- Arm that switches an overhead indoor unit off. From the floor, a hookstick with a 16 mm hook pulls its eye with up to 300 N; the shaft may be jammed.
- Zero: the shaft's axis at the box's front face, arm hanging down; x right, y up, z forward (mm). It swings 90° to the right.
- Hub: flat face at z 23, with 8.2 mm holes at x −6 and 19, y −26.
- A second arm shares the hub, beyond the 45° line x = y.
- Eye: centred at x 12, y −382. A plastic ring snaps in; its seat is 26 mm across and 4.1 mm long, its flange 35 mm across.
- Catches and a padlock bracket in the arm's sweep stand up to z 44.
- Padlock: a 9.5 mm shackle passes through the arm at x −19, y −86.
- Nothing beyond z 100.
- 1,500 a year.

The hub's face is at z 23, but the arm must sweep over parts that reach z 44. So it steps forward just below its rivets, and its inner face runs at z 46.

It is 4 mm S355 steel, which also fits the ring's 4.1 mm seat. The blank is laser-cut, then a press forms the step and a rib together. The holes are pierced after forming, so that forming can't shift them. The arm is zinc plated.

The arm tapers from 76 mm below the step to 44 mm at the eye, as the bending moment falls. The rib, 4 mm high, stiffens it against a hook that pulls outward. It ends about 114 mm short of the eye, where about a third of the bending is left.

Two 8 mm rivets, 25 mm apart, hold the foot. Against 300 N × 356 mm each takes about 4.3 kN, or 85 MPa in shear. A 45° corner keeps the foot 2 mm short of the line x = y.

The step has to pass the whole moment, so it is to be tested at 300 N.

CAD program (build123d, mm):

```python
"""Long arm."""

from math import cos, pi, radians, sin, tan
from build123d import *

ARM_HOLE = 8.2
HUB_T = 10
HUB_OUT = 13
ARM_T, ARM_OUT, ARM_ROOT, ARM_EDGE, ARM_INNER, ARM_TIP = 4, 46, 42, 34, 42, 22
LONG_ARM = 382
LONG_RIB = 262
RIB_X, RIB_WIDE, RIB_HIGH, ARM_BEND = 2, 10, 4, 4
RING_SEAT = 26
ARM_SLOT, SLOT_SIZE, ARM_RIVET_XY = (-19, -86), (24, 14), [(-6, -26), (19, -26)]
UP = (0, 0, 1)
FROM_TOP = (Align.CENTER, Align.CENTER, Align.MAX)


def polar(radius, angle):
    return Vector(radius * cos(radians(angle)), radius * sin(radians(angle)))


ARM_FOOT = HUB_OUT + HUB_T
ARM_RIVETS = [Pos(x, y, ARM_FOOT + ARM_T) for x, y in ARM_RIVET_XY + [xy[::-1] for xy in ARM_RIVET_XY]]
EYE_X = ARM_EDGE - ARM_TIP


def holes(d, places, depth=16):
    with Locations(*places):
        Cylinder(d / 2, depth, align=FROM_TOP, mode=Mode.SUBTRACT)


def outline(*points, radius=0, mode=Mode.ADD):
    with BuildSketch() as shape:
        with BuildLine():
            Polyline(*points, close=True)
        make_face()
        if radius:
            fillet(shape.vertices(), radius)
    return add(shape.face() if shape.face().normal_at().Z > 0 else -shape.face(), mode=mode)


def arm_form(eye, rib, skin):
    """All that lies under an arm's lower face (skin 0) or its upper face (skin ARM_T): a step, and a rib that runs over its edge."""
    def step(top):
        wall, foot = skin - ARM_ROOT, ARM_FOOT + skin
        with BuildSketch(Plane.YZ) as side:
            outline((-eye - 50, 0), (10, 0), (10, foot), (wall, foot), (wall, top + skin), (-eye - 50, top + skin))
            fillet(side.vertices().sort_by_distance((wall, top))[0], ARM_BEND + skin)
            fillet(side.vertices().sort_by_distance((wall, foot))[0], ARM_BEND + ARM_T - skin)
        return side.sketch

    sunk = 2 * ARM_BEND
    flank = RIB_HIGH + sunk + skin * tan(pi / 8)
    with BuildPart() as form:
        with BuildSketch(Plane.XY.offset(ARM_OUT + skin - sunk)):
            with Locations((RIB_X, -rib / 2)):
                SlotOverall(rib + 2 * flank, RIB_WIDE + 2 * flank, rotation=90)
        extrude(amount=sunk + RIB_HIGH, taper=45)
        extrude(step(ARM_OUT + RIB_HIGH), amount=60, both=True, mode=Mode.INTERSECT)
        extrude(step(ARM_OUT), amount=60, both=True)
    return form.part


def arm_outline(eye):
    with BuildSketch() as shape:
        with BuildLine():
            root = Polyline((ARM_EDGE, -eye), (ARM_EDGE, -14), (-11, -14), (-30, -33), (-30, -47), (-ARM_INNER, -47))
            taper = Line(root @ 1, Vector(EYE_X, -eye) + polar(ARM_TIP, 185))
            ThreePointArc(taper @ 1, (EYE_X, -eye - ARM_TIP), root @ 0)
        make_face()
    return shape.sketch


eye = LONG_ARM
rib = LONG_RIB
eye_d = RING_SEAT + 0.1

with BuildPart() as arm:
    add(arm_form(eye, rib, ARM_T))
    add(arm_form(eye, rib, 0), mode=Mode.SUBTRACT)
    extrude(arm_outline(eye), amount=60, dir=UP, mode=Mode.INTERSECT)
    holes(eye_d, [Pos(EYE_X, -eye, ARM_OUT + ARM_T)])
    holes(ARM_HOLE, ARM_RIVETS[:2])
    with BuildSketch(Plane.XY.offset(ARM_OUT)):
        with Locations(ARM_SLOT):
            SlotOverall(*SLOT_SIZE, rotation=90)
    extrude(amount=ARM_T + RIB_HIGH, mode=Mode.SUBTRACT)

result = arm.part
```
